- Closes a window in a robot arm's side; carries the user's socket and lets two motor leads out.
- Datum: the arm's side face; x from the swing axis, z from the arm's underside.
- Window: x = 67.5 to 109, z = 33.5 to 60.5. M3 threads at x = 63 and 109, z = 31 and 63.
- Socket: centre x = 80, z = 46; body 16.6 mm across, M2.5 screws on a 20 mm square, with no room for nuts behind.
- Leads: two of 5 mm, with plugs fitted at both ends that do not pass an 11 mm bore. They leave through a slit 13 mm grommet at x = 101, z = 52.5. They must be replaceable while everything else stays connected.
- People push and pull at the socket's plug.
- 300 a year, painted surroundings.

The leads cannot be threaded through their grommet because their plugs are too big. So the 13 mm hole gets a slot 5.5 mm wide that runs out to the plate's edge. With the plate loosened, each 5 mm lead is laid in sideways.

The socket's screws have no nuts, so the plate itself must hold their threads. At 2.66 mm it gives an M2.5 screw almost six turns, and it resists the pull on the plug.

The outline is 56 x 42 mm with 3 mm corners. It covers the window on all sides and keeps the fixing screws 5 mm inside the edge. A 17 mm hole clears the socket's body.

This is a flat piece with round holes, so it is laser cut from DC01 without any tool cost. The four M2.5 threads are made in a jig, and the plate is painted.

The part in CadQuery (millimetres):

```python
"""Connector plate."""

import cadquery as cq

PANEL_T = 2.66
CLEARANCE = {2.5: 2.9, 3: 3.4, 4: 4.5, 5: 5.5, 6: 6.6, 8: 9}
PANEL_X, PANEL_Z, PANEL_EDGE = (58, 114), (26, 68), 5
SOCKET_AT, SOCKET_SQUARE, EXIT_AT = (80, 46), 20, (101, 52.5)
EXIT_SLOT = 5.5  # the wrist's leads are laid into their grommet through it

PANEL_SCREWS = [(x, z) for x in (PANEL_X[0] + PANEL_EDGE, PANEL_X[1] - PANEL_EDGE) for z in (PANEL_Z[0] + PANEL_EDGE, PANEL_Z[1] - PANEL_EDGE)]

EXIT_D = 13
SOCKET_SCREWS = [(SOCKET_AT[0] + u * SOCKET_SQUARE / 2, SOCKET_AT[1] + v * SOCKET_SQUARE / 2) for u in (-1, 1) for v in (-1, 1)]

plate = (
    cq.Workplane("XZ")
    .moveTo(sum(PANEL_X) / 2, sum(PANEL_Z) / 2)
    .rect(PANEL_X[1] - PANEL_X[0], PANEL_Z[1] - PANEL_Z[0])
    .extrude(PANEL_T)
    .edges("|Y")
    .fillet(3)
)

plate = (
    plate.faces("<Y")
    .workplane(origin=(0, 0, 0))
    .pushPoints([SOCKET_AT])
    .hole(17)
    .pushPoints([EXIT_AT])
    .hole(EXIT_D)
    .pushPoints(PANEL_SCREWS)
    .hole(CLEARANCE[3])
    .pushPoints(SOCKET_SCREWS)
    .hole(2.5)
    .moveTo((EXIT_AT[0] + PANEL_X[1]) / 2, EXIT_AT[1])
    .rect(PANEL_X[1] - EXIT_AT[0], EXIT_SLOT)
    .cutBlind(-PANEL_T)
)

result = plate
```
